This part anchors the lower end of a wheelchair's seat-lift actuator to its frame. Take the actuator's pin as datum.

- The pin is 10 mm in diameter and lies across the chair.
- The actuator ends in a fork with a 6.2 mm slot. The slot's floor is 12 mm from the pin, on the actuator's side.
- The frame member below is a steel tube across the chair, 25 mm wide. Its top is 25 mm under the pin and its middle 3 mm behind it. Its wall is 3 mm and its corners have an outside radius of 4.5, so the flat of its top is 16 mm wide.
- The actuator pushes with up to 6,000 N. It leans rearward and swings from 51 to 78 degrees above level during a lift.
- The fork needs about 1 mm of sideways float after painting.
- Rain and road dirt reach it. The shop welds and buys laser-cut plate; 250 a year.

The fork sets the thickness. A 5 mm plate with 0.08 mm of powder on each face leaves 1 mm of float in the 6.2 slot. Round the 10.2 mm hole the outline has a radius of 11, which stays 1 mm short of the slot's floor at any swing.

The worst case is the flattest push, at 51 degrees. Its level part, 3,770 N, acts 25 mm above the weld, and the downward part, 4,670 N, acts 3 mm off centre: 108 N m together. The foot is 23 mm long and must be welded over all of it, so bending gives 108,000 / 441 = 245 MPa and compression adds 41. At 286 MPa S235 would yield; S355 holds with a factor of 1.24 at the actuator's full force. Pressure on the pin is 6,000 / (5 × 10) = 120 MPa.

Only the middle 16 mm of the foot rest on the tube's flat; the ends hang up to 1.7 mm above its round corners. Welded on the flat alone, the foot would see 108,000 / 213 + 4,670 / 80 = 565 MPa and yield. So the weld must run all round with a throat of 3 mm, and fill the gaps under both ends. It then has a modulus of 870 mm³ and an area of 168 mm², and bears 124 + 28 = 152 MPa.

It is one flat laser-cut piece, tumbled, welded to the tube and coated with the frame.

The model, in build123d:

```python
"""Actuator foot, drawn lying flat: the pin's axis is z through the origin, x points to the chair's rear and y up."""

import math
from build123d import *

SQUARE = 25
ACTUATOR_FOOT = (-525, 110)
ACTUATOR_LUG_T = 5
CRADLE_Z = 72.5
ANCHOR_Y = -522
CRADLE_TOP = CRADLE_Z + SQUARE / 2
UP = (Align.CENTER, Align.CENTER, Align.MIN)
Z = Vector(0, 0, 1)


def outline(lobes):
    """A face bounded by tangents round circles (x, y, r), counter-clockwise; a negative radius is a hollow corner."""
    normals = []
    for (x1, y1, r1), (x2, y2, r2) in zip(lobes, lobes[1:] + lobes[:1]):
        normals.append(math.atan2(y2 - y1, x2 - x1) - math.acos((r1 - r2) / math.hypot(x2 - x1, y2 - y1)))
    on = lambda lobe, a: (lobe[0] + lobe[2] * math.cos(a), lobe[1] + lobe[2] * math.sin(a))
    edges = []
    for k, lobe in enumerate(lobes):
        a, b = normals[k - 1], normals[k]
        sweep_ = (b - a) % math.tau if lobe[2] > 0 else -((a - b) % math.tau)
        if lobe[2]:
            edges.append(Edge.make_three_point_arc(on(lobe, a), on(lobe, a + sweep_ / 2), on(lobe, b)))
        edges.append(Edge.make_line(on(lobe, b), on(lobes[(k + 1) % len(lobes)], b)))
    return Face(Wire(edges))


def drill(at, along, d, depth):
    """A hole in the part that is being built."""
    with Locations(Plane(at, z_dir=along)):
        Cylinder(d / 2, depth, align=UP, mode=Mode.SUBTRACT)


def plate(lobes, t, holes=()):
    """Cut plate from z = 0 to t, with holes (x, y, d)."""
    with BuildPart() as part:
        extrude(outline(lobes), t, dir=Z)
        for x, y, d in holes:
            drill((x, y, 0), Z, d, t)
    return part.part


y, drop = ANCHOR_Y - ACTUATOR_FOOT[0], CRADLE_TOP - ACTUATOR_FOOT[1]

result = plate([(0, 0, 11), (y - SQUARE / 2 + 1, drop, 0), (y + SQUARE / 2 - 1, drop, 0)], ACTUATOR_LUG_T, [(0, 0, 10.2)])
```
